The hub joins a rubber tyre to a gearmotor's shaft on a classroom rover. The shaft is 3 mm in diameter (tolerance -0.05), with a flat at 2.5 mm that starts 1 mm from the gearbox's face and a 0.3 mm chamfer round its end, and stands 9.27 mm out of that face, which also has a bush 3.9 mm wide and 0.6 mm high. The tyre's middle lies 10 mm from that face. Unstretched, the tyre has a 43.6 mm bore, 16 mm wide between two flanks that reach in to a 16 mm radius; it must not creep round the hub. The wheel carries 1.9 N and sees 0.16 N m if someone holds it while the motor runs. Pupils fit it by hand with no tools, at 100 N or less, and it must not wobble. Make 4,000 a year.

Everything turns on the bore: no play, but a push that a hand can manage. The hub is moulded in ABS with a D bore 8.3 mm deep that guides the shaft. Two crush ribs opposite the flat, 0.15 mm high and 3 mm long, press flat on flat and take up the shaft's tolerance. I estimate 90 N to push it on, to be tested.

The flat carries the torque. At 0.16 N m its edges see about 50 MPa over 7.7 mm of length, close to what ABS stands, so a held wheel needs testing too.

The rim is 44.4 mm across and 16 mm wide, which stretches the tyre by 0.8 mm, and 100 fine ribs stop it creeping. A 1 mm boss brings the hub within 1 mm of the gearbox's face, clear of the bush.

Windows leave four spokes. Small round holes core these out from behind, slots do the same for the centre disc, and grooves thin the rim to walls of 1.5 to 2.1 mm.

The model, in CadQuery:

```python
"""Wheel hub; z runs along the axle, outward from the tyre's middle, so the gearbox's face is at z = -10."""

import math
import cadquery as cq

DRAFT = 0.7  # degrees, on moulded walls
SHAFT_D, SHAFT_FLAT, SHAFT_L = 3.0, 2.5, 9.27
WHEEL_W = 20.0
TYRE_WALL = 2.0
HUB_W = WHEEL_W - 2 * TYRE_WALL
RIM_R, RIM_WALL, RIBS, RIB_H = 22.2, 1.6, 100, 0.17
DISH_R, DISH_DEPTH, DISC_R, DISC_H = 16.0, 4.0, 9.5, 0.8
SPOKES, WINDOW_ANGLE, SPOKE_HOLE, SPOKE_HOLE_R = 4, 48.0, 4.0, 12.3
RECESS, POCKET_SQUARE, POCKET_LEG = 11.0, 8.4, 3.3
DIMPLE_D, DIMPLE_DEPTH = 2.8, 3.0
CORE_SLOT_R, CORE_SLOT = 6.7, (7.8, 2.2, 9.6)  # keeps the disc's walls even
CORE_PIN_D, CORE_PINS = 1.6, [(14.9, 3.7), (14.9, -3.7), (8.1, 0)]  # the same in each spoke's corners and root
BOSS_D, BOSS_H, BORE_LEAD = 6.0, 1.0, 0.6
CRUSH_H, CRUSH_W, CRUSH_L, RAMP_L = 0.15, 0.4, 3.0, 1.0  # lower than the chamfer on the shaft's end
CRUSH_ANGLES = (210, 330)  # the flat lies at 90


def polar(radius, degrees):
    return radius * math.cos(math.radians(degrees)), radius * math.sin(math.radians(degrees))


HUB_FACE = HUB_W / 2 - DISH_DEPTH
BORE_END = SHAFT_L - WHEEL_W / 2  # the wheel goes on until the shaft's end stops here


def d_section(z, less=0.0):
    radius, flat = SHAFT_D / 2 - less, SHAFT_FLAT - SHAFT_D / 2 - less
    x = math.sqrt(radius**2 - flat**2)
    return (
        cq.Workplane("XY", origin=(0, 0, z))
        .moveTo(-x, flat)
        .threePointArc((0, -radius), (x, flat))
        .close()
        .val()
    )


half, lean = HUB_W / 2, HUB_W / 2 * math.tan(math.radians(DRAFT))
inner, outer = DISH_R + RIM_WALL, RIM_R - RIB_H - RIM_WALL
corner, leg = POCKET_SQUARE / math.sqrt(2), POCKET_LEG / math.sqrt(2)

# the rim, ribbed to grip the tyre
sections = [
    cq.Wire.makePolygon(
        [cq.Vector(*polar(RIM_R - less - RIB_H * (k % 2), k * 180 / RIBS), z) for k in range(2 * RIBS)],
        close=True,
    )
    for z, less in ((-half, lean), (0, 0), (half, lean))
]
hub = cq.Workplane(obj=cq.Solid.makeLoft(sections, True))

# the dish, and a groove each side of the rim's web
dish = (
    cq.Workplane("XZ")
    .polyline([(0, HUB_FACE), (DISH_R - lean, HUB_FACE), (DISH_R, half), (0, half)])
    .close()
    .revolve(360, (0, 0, 0), (0, 1, 0))
)
groove = (
    cq.Workplane("XZ")
    .polyline([(inner, half), (inner + lean, RIM_WALL / 2), (outer - lean, RIM_WALL / 2), (outer, half)])
    .close()
    .revolve(360, (0, 0, 0), (0, 1, 0))
    .faces("<Z")
    .edges()
    .fillet(0.5)
)
hub = hub.cut(dish).cut(groove).cut(groove.mirror("XY"))

# windows between the spokes, their holes, and pockets round the bore
under = cq.Workplane("XY", origin=(0, 0, -half))
depth = half + HUB_FACE
middle = 180 / SPOKES
low, high = middle - WINDOW_ANGLE / 2, middle + WINDOW_ANGLE / 2
window = (
    under.moveTo(*polar(DISC_R, low))
    .lineTo(*polar(DISH_R - 0.3, low))
    .threePointArc(polar(DISH_R - 0.3, middle), polar(DISH_R - 0.3, high))
    .lineTo(*polar(DISC_R, high))
    .threePointArc(polar(DISC_R, middle), polar(DISC_R, low))
    .close()
    .extrude(depth, taper=DRAFT)
)
spoke_hole = under.moveTo(SPOKE_HOLE_R, 0).circle(SPOKE_HOLE / 2 + lean).extrude(depth, taper=DRAFT)
pocket = (
    under.polyline([(corner, 0), (corner - leg, leg), (corner - leg, -leg)])
    .close()
    .extrude(depth, taper=DRAFT)
)
core_slot = (
    under.moveTo(*polar(CORE_SLOT_R, middle))
    .slot2D(CORE_SLOT[0], CORE_SLOT[1], middle + 90)
    .extrude(CORE_SLOT[2], taper=DRAFT)
)
core_pins = under.pushPoints(CORE_PINS).circle(CORE_PIN_D / 2).extrude(CORE_SLOT[2], taper=DRAFT)
openings = window.union(spoke_hole).union(pocket).union(core_slot).union(core_pins)
for k in range(SPOKES):
    hub = hub.cut(openings.rotate((0, 0, 0), (0, 0, 1), k * 360 / SPOKES))

# the disc stands proud of the spokes, round a square recess
disc = (
    cq.Workplane("XY", origin=(0, 0, HUB_FACE))
    .circle(DISC_R)
    .polygon(4, RECESS * math.sqrt(2))
    .extrude(DISC_H)
)
dimple = cq.Workplane("XY", origin=(0, 0, HUB_FACE)).circle(DIMPLE_D / 2).extrude(-DIMPLE_DEPTH)
boss = cq.Workplane("XY", origin=(0, 0, -half)).circle(BOSS_D / 2).extrude(-BOSS_H)
hub = hub.union(disc).cut(dimple).union(boss)

# for the 3 mm D shaft
mouth = -half - BOSS_H
bore = cq.Solid.makeLoft(
    [d_section(BORE_END), d_section(mouth + BORE_LEAD), d_section(mouth, -BORE_LEAD / 2)], True
)
hub = hub.cut(cq.Workplane(obj=bore))

# the ribs, each with its ramp
wall, start = SHAFT_D / 2, BORE_END - CRUSH_L
rib = (
    cq.Workplane("XZ")
    .polyline(
        [
            (wall, start - RAMP_L),
            (BOSS_D / 2, start),
            (BOSS_D / 2, BORE_END),
            (wall - CRUSH_H, BORE_END),
            (wall - CRUSH_H, start),
        ]
    )
    .close()
    .extrude(CRUSH_W / 2, both=True)
)
for angle in CRUSH_ANGLES:
    hub = hub.union(rib.rotate((0, 0, 0), (0, 0, 1), angle))

result = hub
```
